A breaker's short-circuit release pulls a plunger up a plastic tube towards a fixed magnetic core, which closes the tube's mouth. We need that core.

Depths are below the mouth.

- Tube: bore 4.5 mm for the first 3 mm, then narrowing towards 4.2 mm; 6.2 mm outside.
- Steel yoke: upper face level with the mouth, with a 6.25 mm hole round the tube. The core must take the flux from it.
- Plunger: 4 mm across, top at 9.25 mm when at rest; it must travel 3.7 mm and stop on the core.
- Striker: a 1.5 mm pin on the plunger, which must pass out through the core.
- Return spring: 2.3 mm outside, 13.2 mm free, 0.28 N/mm, foot at 10.75 mm. It bears on the core and should push 1.1 N at rest.
- Room: 1.15 mm above the mouth.
- The plunger's blow must not drive the core out.
- 1,000,000 a year.

One piece has to carry flux, stop the plunger, seat the spring and let the striker through, so it is a hollow, flanged plug. Soft C10C steel is easily magnetised and ductile enough for cold heading, which suits a million small round pieces. Zinc plating protects it.

It reaches 5.55 mm into the tube, leaving the 3.7 mm stroke above the plunger. The 2.5 mm bore clears the spring by 0.1 mm a side and ends in a web 1.4 mm below the mouth. That leaves the spring 9.35 mm, so it is squeezed 3.85 mm: 3.85 x 0.28 = 1.1 N. A 1.7 mm hole in the web passes the striker.

The 7 mm flange overlaps the edge of the yoke's hole by nearly 0.4 mm all round, so flux enters steel to steel. It is 0.9 mm thick and fits the room above. Under it the shank is 4.53 mm across and knurled, and grips the 4.5 mm bore against the plunger's blows.

CAD program (OpenSCAD, mm):

```openscad
// Core. z = 0 is its inner end, 5.55 mm below the tube's mouth, and z rises towards the mouth.
// The shank is knurled; the crests are not drawn.

$fn = 96;

PRESS = 0.015;
TUBE_BORE = 4.2;
TUBE_SEAT = 4.5;
TUBE_Z = [35.6, 53.65];
TUBE_FLOOR = 1.2;
PLUNGER_L = 7.6;
STROKE = 3.7;
CORE_FLANGE = [7, 0.9];
CORE_BORE = 2.5;
STRIKER_D = 1.5;
PLUNGER_Z = TUBE_Z[0] + TUBE_FLOOR;
CORE_Z = PLUNGER_Z + PLUNGER_L + STROKE;
CORE_L = TUBE_Z[1] - CORE_Z;

profile = [
    [CORE_BORE / 2, 0],
    [TUBE_BORE / 2, 0],
    [TUBE_BORE / 2, CORE_L - 3],
    [TUBE_SEAT / 2 + PRESS, CORE_L - 2.7],
    [TUBE_SEAT / 2 + PRESS, CORE_L],
    [CORE_FLANGE[0] / 2, CORE_L],
    [CORE_FLANGE[0] / 2, CORE_L + CORE_FLANGE[1]],
    [STRIKER_D / 2 + 0.1, CORE_L + CORE_FLANGE[1]],
    [STRIKER_D / 2 + 0.1, CORE_L - 1.4],
    [CORE_BORE / 2, CORE_L - 1.4]
];

rotate_extrude()
    polygon(profile);
```
